This rod links an air piston to a loosely held joint in front, so it sees thrust only: 220 N push, 185 N pull, at up to 500 mm/s. Distances run rearward from its front end.

- Front: a collar bears on the end face; an M5 screw enters 8.35 mm.
- Rear: a 1.52 mm washer seats at 58.5 mm. Behind it, the piston has 4.2 mm of clearance bore, then an M6 thread to 14 mm from the piston's front face.
- Guide: an 8.00 mm bore, hard anodised.
- Seal: a nitrile lip seal, 7.5 mm at the free lip, slipped on over the front end. Fully retracted, the seal begins 6.3 mm from that end.

While the front screw is tightened, a spanner must hold the rod. Grease is applied once, for life. Annual need is 6,000.

Wear and the seal govern this part, not strength. Its weakest section, a 4.6 mm relief in front of the stud's thread, sees 185 / 16.6 = 11 MPa from the pull. So 303 stainless is enough: it turns well, and centreless grinding gives the seal a smooth 7.96 mm surface, with 0.04 mm of play in the guide.

At the rear, a shoulder clamps the washer, and a 14 mm stud puts about 8 mm of M6 thread into the piston. At the front, the M5 thread is 10 mm deep, so the screw can't bottom.

Two flats, 7 mm apart and 4.5 mm long, take the spanner. They and their run-out end before the seal's 6.3 mm, so they never leak. The seal must still pass over them once. The tip therefore tapers to 7.2 mm, and each flat ends in a 30° ramp instead of a sharp step.

CAD program (CadQuery, mm):

```python
"""Piston rod."""

import math
import cadquery as cq

CONE = 0.3  # length of a 118 degree drill point, in diameters
RAMP_ANGLE = 30
ROD_D, ROD_L, ROD_FLATS, ROD_FLAT_L = 7.96, 58.5, 7, 4.5
ROD_TIP_D, ROD_TAPER = 7.2, 1.4  # the rod seal's lip rides up this taper, and up a ramp behind each flat
ROD_THREAD, ROD_DRILL = 10, 12  # M5
STUD_D, STUD_L, STUD_PILOT, STUD_RELIEF_D, STUD_RELIEF = 6, 14, 3, 4.6, 2  # M6


def tan(degrees):
    return math.tan(math.radians(degrees))


def turned(outline):
    """A round piece, from the (diameter, z) corners of its half section."""
    return (
        cq.Workplane("XZ")
        .polyline([(d / 2, z) for d, z in outline])
        .close()
        .revolve(360, (0, 0, 0), (0, 1, 0))
    )


def drilling(d, depth, mouth, pilot, pilot_depth):
    """A hole from z = 0 upward: lead-in, bore, the pilot drill's run-on and its point."""
    run_on = [(pilot, depth), (pilot, pilot_depth)]
    return turned([(0, 0), (d + 2 * mouth, 0), (d, mouth), (d, depth), *run_on, (0, pilot_depth + CONE * pilot)])


def groove(at, width, root, d):
    return [(d, at), (root, at), (root, at + width), (d, at + width)]


ROD_END = ROD_L + STUD_L
ROD_NOSE = [(ROD_TIP_D, 0), (ROD_D, ROD_TAPER)]
ROD_STUD = [(ROD_D, ROD_L), (STUD_D, ROD_L), (STUD_D, ROD_END - 0.7), (STUD_D - 1.4, ROD_END)]

thread = drilling(5, ROD_THREAD, 0.2, 4.2, ROD_DRILL)
flat = (
    cq.Workplane("YZ")
    .polyline([
        (ROD_FLATS / 2, 0),
        (ROD_FLATS / 2 + 1, 0),
        (ROD_FLATS / 2 + 1, ROD_FLAT_L + 1 / tan(RAMP_ANGLE)),
        (ROD_FLATS / 2, ROD_FLAT_L),
    ])
    .close()
    .extrude(ROD_D / 2, both=True)
)
rod = (
    turned([(0, 0), *ROD_NOSE, *ROD_STUD, (0, ROD_END)])
    .cut(turned(groove(ROD_L + STUD_PILOT, STUD_RELIEF, STUD_RELIEF_D, ROD_D)))
    .cut(thread)
    .cut(flat)
    .cut(flat.mirror("XZ"))
)

result = rod
```
